This small shaft releases a breaker's charged closing spring: a blow on its paddle turns it by up to 20° and swings a prop from under a roller. Measured forward from the rear frame plate's inner face, the front plate's inner face is at 68 mm; both plates are 6 mm thick and hold 12 mm plain bushes with 1 mm flanges inside. The flat paddle is fixed at 18 and 54 mm, its underside 6 mm above the axis, and the 8 mm thick prop, with a hub 26 mm across, sits from 58.6 to 66.6 mm and must keep its angle to the paddle. The prop pushes on the shaft with up to 1.9 kN, and a coil strikes the paddle with 80 N at 38 mm. It is fitted from the front; 2,000 a year.

Paddle and prop must stay in step, so both sit on the same flat. It lies 6 mm above the axis of a 16 mm body and runs from 13 mm right out to the front shoulder, so the prop can slide on from the front. Separate flats would add an angle error between the two.

The journals are 11.95 mm. The shoulders stand 1.2 mm inside each plate, which leaves 0.2 mm of play at each bush flange. The prop sits close to the front bush, so its 1.9 kN bends the shaft with only about 55 MPa at the weakest section, the screw hole at 54 mm.

Two M4 threads go through the body at 18 and 54 mm for the paddle's screws. The ends stop 0.5 mm short of the plates' outer faces.

I turn it from C45 between collet and centre, mill the flat, tap the holes and zinc-plate it.

CAD program (FreeCAD, mm):

```python
"""Closing shaft."""

import FreeCAD as App
import Part
from FreeCAD import Vector

RUN = 0.05
END_PLAY = 0.2
BUSH = {12: (14, 7, 20, 1), 18: (20, 12, 26, 1)}  # ISO 3547: outside, length, flange, its thickness
PLATE_T = 6
SPAN = 68
FACE = SPAN + PLATE_T
RELEASE_D = 16
RELEASE_JOURNAL = 12
RELEASE_FLAT = 6
PADDLE_SCREWS = (18, 54)
PADDLE_TAP = (4, 9)


def half_section(*points):
    """(radius, height) points, to be revolved about Z."""
    corners = [Vector(r, 0, z) for r, z in points]
    return Part.Face(Part.makePolygon(corners + corners[:1]))


def stepped(start, *steps, lead=0.5):
    """Half section of a turned piece from height start, through steps of (diameter, height where it ends), with both ends chamfered."""
    points, z = [], start
    for d, end in steps:
        points += [(d / 2, z), (d / 2, end)]
        z = end
    first, last = points[0][0], points[-1][0]
    points = [(first - lead, start), (first, start + lead), *points[1:-1], (last, z - lead), (last - lead, z)]
    return half_section((0, start), *points, (0, z))


RELEASE_SHOULDER = BUSH[RELEASE_JOURNAL][3] + END_PLAY
CLOSING_FLAT = PADDLE_SCREWS[0] - 5, SPAN - RELEASE_SHOULDER


def small_shaft(journal, *steps):
    """Runs in both plates; the steps lie between its journals."""
    section = stepped(0.5 - PLATE_T, (journal, RELEASE_SHOULDER), *steps, (journal, FACE - 0.5))
    return section.revolve(Vector(0, 0, 0), Vector(0, 0, 1), 360)


def paddle_seat(flat, start, end):
    return Part.makeBox(RELEASE_D, RELEASE_D, end - start, Vector(-RELEASE_D / 2, flat, start))


def closing_shaft_blank():
    return small_shaft(RELEASE_JOURNAL - RUN, (RELEASE_D, SPAN - RELEASE_SHOULDER))


shaft = closing_shaft_blank()
shaft = shaft.cut(paddle_seat(RELEASE_FLAT, *CLOSING_FLAT))
for level in PADDLE_SCREWS:
    shaft = shaft.cut(Part.makeCylinder(PADDLE_TAP[0] / 2, 2 * RELEASE_D, Vector(0, -RELEASE_D, level), Vector(0, 1, 0)))

result = shaft
Part.show(result)
```
